Our 24 V supply has bare 230 V terminals, and it lies on the floor of a laboratory. Cover them so that no finger gets in.

The case is 215 x 115 x 30 mm. Datum: its middle, on the floor. The terminals fill the last 17 mm of one end, open above and in front, with barriers 25 mm high between them. On the mains side the case's side wall, 1.2 mm thick and 27 high, runs on past them. Across the case, L, N and PE are at 50, 40.5 and 31 mm; the 24 V leads in use, 4.4 mm thick, leave at 2.5 and -7. M4 threads are in both sides, 75.5 mm from the middle and 12.5 up.

A 6.6 mm mains cord and a 3.6 mm earth lead come in through M12 glands, whose threads are 7 mm long and whose nuts are 18 mm across flats and 5 thick. Mains cores must stay apart from the 24 V side. It must not feed a fire. Ten a year.

Mains and 24 V leave by the same end, so the cover has two parts. In front of L, N and PE it forms a closed room that reaches 27.5 mm out and is 49 wide, where the cord's cores part. It opens on those three terminals alone. The 24 V leads pass two notches of 5.5 x 22 mm in the plain 2.5 mm wall.

The gland wall is 7 mm thick. Hexagon pockets 5 mm deep hold the nuts from turning and leave 2 mm to clamp, which uses the glands' 7 mm of thread. The glands sit at 46 and 20 mm, so their nuts clear each other.

The roof laps 6 mm over the case, and a bar under it comes down to 0.3 mm above the barriers. An ear on each side takes an M4 screw. At 115 mm inside, just the width of the case, a print may well not slide on, so the cover is 115.4 mm wide inside, for 0.2 mm of play on each side. Outside it is 120 mm wide, which leaves 2.3 mm for the walls beside the case.

Ten a year pay for no mould, so it is printed, roof down, in flame-retardant ABS V0.

CAD program (FreeCAD, mm):

```python
"""Terminal cover. Screwed to both sides of the supply. The mains cores lie in a closed room behind the glands; only the 24 V leads have notches."""

import math

import FreeCAD as App
import Part
from FreeCAD import Vector

CLEARANCE = {3: 3.4, 4: 4.5, 5: 5.5, 6: 6.6, 8: 9}
PRINT_PLAY = 0.2  # on each side of what lies in a printed piece
SUPPLY_L = 215
SUPPLY_W = 115
SUPPLY_H = 30
SUPPLY_STEP = 17
SUPPLY_HOLES = (-74.5, 75.5)
SUPPLY_HOLE_Z = 12.5
TERMINAL_PITCH = 9.5
BARRIER_H = 25
TERMINAL_COVER_T, TERMINAL_COVER_LAP, TERMINAL_COVER_PLAY, EAR_REACH, LEAD_NOTCH = 2.5, 6, 0.3, 8, (5.5, 22)
MAINS_ROOM, GLAND_Y, GLAND_Z = (27.5, 49), {"cord": 46, "earth": 20}, 14  # a closed room in front of the mains terminals
GLAND_D = 12
GLAND_WALL = 7
GLAND_NUT = (18, 5)

TERMINALS = {name: (SUPPLY_L / 2 - SUPPLY_STEP / 2, 50 - TERMINAL_PITCH * k, SUPPLY_H - 11) for k, name in enumerate(("L", "N", "PE", "0 V a", "0 V b", "0 V c", "24 V a", "24 V b", "24 V c"))}
FEEDS = ("24 V a", "0 V c")
GLAND_FACE = SUPPLY_L / 2 + MAINS_ROOM[0] + GLAND_WALL

wall, side, end, top = TERMINAL_COVER_T, SUPPLY_W / 2, SUPPLY_L / 2, SUPPLY_H + TERMINAL_COVER_T
step, ear, parting = end - SUPPLY_STEP, SUPPLY_HOLES[1] - EAR_REACH, TERMINALS["PE"][1] - TERMINAL_PITCH / 2

# ears, and a roof that laps over the supply's lid
profile = [(ear, 0), (end + wall, 0), (end + wall, top), (step - TERMINAL_COVER_LAP, top), (ear, top / 2), (ear, 0)]
outline = Part.makePolygon([Vector(x, -side - wall, z) for x, z in profile])
cover = Part.Face(outline).extrude(Vector(0, 2 * (side + wall), 0))

# the case, with play to slide on
cover = cover.cut(Part.makeBox(SUPPLY_L, SUPPLY_W + 2 * PRINT_PLAY, SUPPLY_H, Vector(-end, -side - PRINT_PLAY, 0)))

# a bar that comes down to the barriers between the terminals
bar_h = SUPPLY_H - BARRIER_H - TERMINAL_COVER_PLAY
bar = Part.makeBox(SUPPLY_STEP, SUPPLY_W + PRINT_PLAY - wall, bar_h,
                   Vector(step + TERMINAL_COVER_PLAY, -side - PRINT_PLAY, SUPPLY_H - bar_h))
block = Part.makeBox(GLAND_FACE - end, MAINS_ROOM[1] + 2 * wall, top,
                     Vector(end, side - MAINS_ROOM[1] - wall, 0))
cover = cover.multiFuse([bar, block]).removeSplitter()

# the room, which opens on L, N and PE alone
for length, width in ((MAINS_ROOM[0] - wall, MAINS_ROOM[1]), (MAINS_ROOM[0], side - parting)):
    cover = cover.cut(Part.makeBox(length, width, SUPPLY_H - wall,
                                   Vector(end + MAINS_ROOM[0] - length, side - width, wall)))

nut_r = (GLAND_NUT[0] / 2 + PRINT_PLAY) / math.cos(math.radians(30))
for y in GLAND_Y.values():
    # pockets that keep the glands' nuts from turning
    angles = [math.radians(30 + 60 * k) for k in range(6)]
    corners = [Vector(GLAND_FACE - GLAND_WALL, y + nut_r * math.cos(a), GLAND_Z + nut_r * math.sin(a)) for a in angles]
    pocket = Part.Face(Part.makePolygon(corners + corners[:1])).extrude(Vector(GLAND_NUT[1], 0, 0))
    hole = Part.makeCylinder(GLAND_D / 2 + PRINT_PLAY, GLAND_WALL,
                             Vector(GLAND_FACE - GLAND_WALL, y, GLAND_Z), Vector(1, 0, 0))
    cover = cover.cut(pocket).cut(hole)

for name in FEEDS:
    cover = cover.cut(Part.makeBox(2 * wall, *LEAD_NOTCH,
                                   Vector(end - wall, TERMINALS[name][1] - LEAD_NOTCH[0] / 2, 0)))

cover = cover.cut(Part.makeCylinder(CLEARANCE[4] / 2, 2 * SUPPLY_W,
                                    Vector(SUPPLY_HOLES[1], -SUPPLY_W, SUPPLY_HOLE_Z), Vector(0, 1, 0)))

result = cover.removeSplitter()
Part.show(result)
```
